A deck holder keeps 52 playing cards upright, each free to slide up. This part guides one edge of 26 cards. The same part must serve left and right, front and rear, so 20 are needed a year.

Datum: the deck's middle plane (x), the ledge on which the cards stand (z), and a locating pin (y).

- Cards: 63.5 x 88.9 x 0.3 mm, centred on x 0, at 1.8 mm pitch, the row centred on y 0.
- A card rises 80 mm and must still be guided. It may also be lifted out and put back by hand.
- Pin in the ledge: 3 mm in diameter, at x 36, y 0, standing 4 mm high.
- An end plate bears at one end, 26.5 mm from the pin, and the next wall at the other. M3 screws come through the plate at x 37, z 4, 43 and 82, and reach 6 mm in.
- Nothing may pass x 43.
- Edges must not mark or soil the cards.

Twenty pieces a year do not pay for a mould, so each wall is milled from 6061 and its grooves are cut with a slitting saw. That suits straight grooves open at both ends.

The grooves are 0.6 mm wide, twice the card, and 2.5 mm deep from a face at x 30. A centred card sits 1.75 mm in, with 0.75 mm of side play. Between grooves, 1.2 mm of metal remains. At 88 mm high, the wall still holds 8 mm of a card raised by 80. Lead-ins 1.5 mm wide at the top catch a card put back by hand.

The wall is 10.5 mm thick, which leaves 3 mm between the grooves and the screw threads. Both ends are tapped and the pin hole is at half length, so one part fits all four places. The lead-ins are milled first, so that the saw clears their burrs. Clear anodising keeps the cards clean.

CAD program (FreeCAD, mm):

```python
"""Comb wall. One of four alike. The grooved face lies at x = 0."""

import math
import FreeCAD as App
import Part
from FreeCAD import Vector

PITCH = {2: 0.4, 2.5: 0.45, 3: 0.5, 4: 0.7}
TAP_DRILL = {2: 1.6, 2.5: 2.05, 3: 2.5, 4: 3.3}
RUN_OUT = 3  # pitches of drilled hole under a blind thread
MAG_X = 63
MAG_W = 81
WALL_T, WALL_H = 10.5, 88
SLOTS, SLOT_PITCH, SLOT_W, SLOT_DEPTH, SLOT_MARGIN = 26, 1.8, 0.6, 2.5, 4  # this wall's grooves; the margin runs from each end to the nearest groove's middle
MOUTH_W, MOUTH_ANGLE = 1.5, 30  # lead-in of each groove
WALL_L = (SLOTS - 1) * SLOT_PITCH + 2 * SLOT_MARGIN
WALL_IN = MAG_W / 2 - WALL_T
WALL_SCREW_X, WALL_SCREW_Z, WALL_THREAD = 37, (4, 43, 82), 7
DOWEL_UP = 4
DOWEL_DRILL = 2.8
DOWEL_SLIP_D = 3.03
RAIL_X = 27
DOWEL_X = MAG_X - RAIL_X
DOWN = App.Rotation(Vector(1, 0, 0), 180)
FRONT = App.Rotation(Vector(1, 0, 0), 90)
BACK = App.Rotation(Vector(1, 0, 0), -90)


def drill_point(d):
    return d / 2 / math.tan(math.radians(59))


def blind_hole(d, depth, pilot, pilot_depth):
    """A tapped or reamed hole with its drilled run-out and point."""
    point = drill_point(pilot)
    bore = Part.makeCylinder(d / 2, depth, Vector(0, 0, -depth))
    run_out = Part.makeCylinder(pilot / 2, pilot_depth - depth, Vector(0, 0, -pilot_depth))
    tip = Part.makeCone(0, pilot / 2, point, Vector(0, 0, -pilot_depth - point))
    return bore.multiFuse([run_out, tip]).removeSplitter()


def blind_thread(m, depth):
    return blind_hole(m, depth, TAP_DRILL[m], depth + RUN_OUT * PITCH[m])


def cut(shape, tool, places):
    return shape.cut([tool.transformed(place.toMatrix()) for place in places])


MOUTH_DEPTH = MOUTH_W / 2 / math.tan(math.radians(MOUTH_ANGLE))

slot = Part.makeBox(SLOT_DEPTH, SLOT_W, WALL_H, Vector(0, -SLOT_W / 2, 0))
mouth = Part.Face(Part.makePolygon([
    Vector(0, -MOUTH_W / 2, WALL_H),
    Vector(0, 0, WALL_H - MOUTH_DEPTH),
    Vector(0, MOUTH_W / 2, WALL_H),
    Vector(0, -MOUTH_W / 2, WALL_H),
])).extrude(Vector(SLOT_DEPTH, 0, 0))
# half a cone rounds off the inner end of the mouth
mouth_end = Part.makeCone(0, MOUTH_W / 2, MOUTH_DEPTH, Vector(SLOT_DEPTH, 0, WALL_H - MOUTH_DEPTH), Vector(0, 0, 1), 180)
mouth_end.rotate(Vector(SLOT_DEPTH, 0, 0), Vector(0, 0, 1), -90)
groove = slot.multiFuse([mouth, mouth_end]).removeSplitter()

part = Part.makeBox(WALL_T, WALL_L, WALL_H, Vector(0, -WALL_L / 2, 0))
part = part.cut([groove.translated(Vector(0, (i - (SLOTS - 1) / 2) * SLOT_PITCH, 0)) for i in range(SLOTS)])
part = cut(part, blind_thread(3, WALL_THREAD), [App.Placement(Vector(WALL_SCREW_X - WALL_IN, s * WALL_L / 2, z), way) for s, way in ((-1, FRONT), (1, BACK)) for z in WALL_SCREW_Z])
part = cut(part, blind_hole(DOWEL_SLIP_D, DOWEL_UP + 1, DOWEL_DRILL, DOWEL_UP + 2), [App.Placement(Vector(DOWEL_X - WALL_IN, 0, 0), DOWN)])

result = part.removeSplitter()
Part.show(result)
```
